Cables from a swivelling drive unit need a floor to lie on, so that they twist freely and never touch the tyres. Datum: the swivel axis, on the suspension plate's upper face; y toward the tail, in mm.

- The plate below has M4 threads at (±113, −90) and (±18, 92).
- Four spring cups of 52 stand on this piece at (±56, ±78), with 10 bolts through them; up to 285 N each.
- Coming up through it: an encoder, 76 across and 102 long in y, on the axis; rail uprights and hangers at x ±86 to ±140, y −70 to 72.
- Cables of 4 to 8 loop at y −134 to −149, run back at x ±156 to ±179 and leave toward the tail. A clamp with one M4 screw holds them at (±166, 60).
- Tyres turn as near as 40 below. Body walls stand at x ±227, and two more reach back to y −160 at x ±156.
- 200 a year.

This is a tray with three sides: cables must stay in at the front and flanks, and leave at the back. I fold it from 2 mm 5052, which bends to a 2 mm inside radius without cracking and adds little weight. Anodising leaves a hard, clean floor for the cables.

It measures 384 × 260 mm with a 35 mm rim, over four times the thickest cable. One H-shaped opening lets encoder, uprights and hangers through with at least 1 mm to spare. Outside it, a lane from x 143 to 190 remains on each side for the cables on their way back. The opening's edges stop at the spring cups, so each cup stands on full sheet, clamped flat between spring and plate.

The bolts pass through 13 mm holes. The clamps' screws go into clinch nuts, since 2 mm of aluminium holds too little thread. The rims' ends stop short of the corners, which need no welding. A square rear edge would chafe the cables, which leave over it and move there as the suspension works: its upper and lower corners are rounded to 0.5 mm before anodising, and so are the rims' rear ends. The spring cups' feet are chamfered by as much, so the rear pair loses no seat.

The model, in FreeCAD:

```python
"""Cable pan. Lies on the sprung plate, over both tyres. The swivel's cables turn on its floor, and its rim keeps them in."""

import math

import FreeCAD as App
import Part
from FreeCAD import Vector

SKIN_T = 2
SPRING_X = 56
SPRING_Y = 78
SEATS = [(x, y) for x in (-SPRING_X, SPRING_X) for y in (-SPRING_Y, SPRING_Y)]
CUP_D = 52
EDGE_Y = SPRING_Y + CUP_D / 2
SHOULDER_D = 10
GUIDE_X = 113
GUIDE_Y = -12
CARRIAGE_H = 40
UPRIGHT_L = 58
HANGER_W = 54
HANGER_D = 44
PAN_X, PAN_Y, PAN_RIM, PAN_SCREWS = 192, -156, 35, [(side * x, y) for side in (-1, 1) for x, y in ((GUIDE_X, -90), (18, 92))]
SADDLE_X = 166
SADDLE_Y = 60
CLEAR = {3: 3.4, 4: 4.5, 5: 5.5, 6: 6.6, 8: 9}
CLINCH = {4: 5.4, 6: 8.7}  # holes for self-clinching nuts


def outline(*corners):
    """A face through corners (u, v); a third number rounds that corner."""
    points = [Vector(corner[0], corner[1], 0) for corner in corners]
    edges, ends = [], []
    for i, (point, corner) in enumerate(zip(points, corners)):
        if len(corner) == 2:
            ends.append((point, point))
            continue
        radius = corner[2]
        before = (points[i - 1] - point).normalize()
        after = (points[(i + 1) % len(points)] - point).normalize()
        half = before.getAngle(after) / 2
        start = point + before * (radius / math.tan(half))
        end = point + after * (radius / math.tan(half))
        middle = point + (before + after).normalize() * (radius / math.sin(half) - radius)
        edges.append(Part.Arc(start, middle, end).toShape())
        ends.append((start, end))
    for (_, a), (b, _) in zip(ends, ends[1:] + ends[:1]):
        edges.append(Part.LineSegment(a, b).toShape())
    return Part.Face(Part.Wire(Part.sortEdges(edges)[0]))


def bent(t, *path):
    """The section of a folded sheet that lies left of the path. Inside radii are t, or a corner's third number."""
    points = [Vector(corner[0], corner[1], 0) for corner in path]
    ways = [(b - a).normalize() for a, b in zip(points, points[1:])]
    normals = [Vector(-way.y, way.x, 0) for way in ways]
    first, last = points[0] + normals[0] * t, points[-1] + normals[-1] * t
    near, far = [path[0]], [(first.x, first.y)]
    for corner, point, before, after in zip(path[1:], points[1:], normals, normals[1:]):
        inside, left = (*corner[2:], t)[0], before.cross(after).z > 0
        mitre = point + (before + after) * (t / (1 + before.dot(after)))
        near.append((point.x, point.y, inside + t * left))
        far.append((mitre.x, mitre.y, inside + t * (not left)))
    return outline(*near, path[-1], (last.x, last.y), *far[::-1])


def holes(mouths, d, depth):
    """Cutters for upright holes from each mouth."""
    return [Part.makeCylinder(d / 2, depth, Vector(x, y, 0)) for x, y in mouths]


def both(size):
    return -size, size


def mirrored(*half):
    """An outline from its half on +x."""
    return outline(*half, *[(-x, *rest) for x, *rest in half[::-1]])


bend, rim = 3 * SKIN_T, PAN_RIM
near, far = GUIDE_Y - UPRIGHT_L - 2, GUIDE_Y + CARRIAGE_H + HANGER_D + 3
inner, outer, middle = GUIDE_X - HANGER_W / 2 - 3, GUIDE_X + HANGER_W / 2 + 3, SPRING_Y - CUP_D / 2

section = bent(SKIN_T, (-PAN_X, rim), (-PAN_X, 0), (PAN_X, 0), (PAN_X, rim))
section.Placement = App.Placement(Vector(0, EDGE_Y, 0), App.Rotation(Vector(1, 0, 0), 90))
pan = section.extrude(Vector(0, -(EDGE_Y - PAN_Y - bend), 0))
lips = [e for e in pan.Edges if abs(e.CenterOfMass.y - EDGE_Y) < 0.01 and abs(e.CenterOfMass.x) < 0.01]
pan = pan.makeFillet(0.5, lips)  # the cables leave over this edge; the rounding runs on up the rims' ends

section = bent(SKIN_T, (PAN_Y, rim), (PAN_Y, 0), (0, 0))
section.Placement = App.Placement(Vector(-(PAN_X - bend), 0, 0), App.Rotation(Vector(1, 1, 1), 120))
pan = pan.fuse(section.extrude(Vector(2 * (PAN_X - bend), 0, 0))).removeSplitter()

opening = mirrored((inner, -middle, 2), (inner, near, 2), (outer, near, 2), (outer, far, 2), (inner, far, 2), (inner, middle, 2))
pan = pan.cut(opening.extrude(Vector(0, 0, SKIN_T)))
cutters = holes(SEATS, SHOULDER_D + 3, SKIN_T)
cutters += holes(PAN_SCREWS, CLEAR[4], SKIN_T)
cutters += holes([(x, SADDLE_Y) for x in both(SADDLE_X)], CLINCH[4], SKIN_T)
pan = pan.cut(cutters)

result = pan
Part.show(result)
```
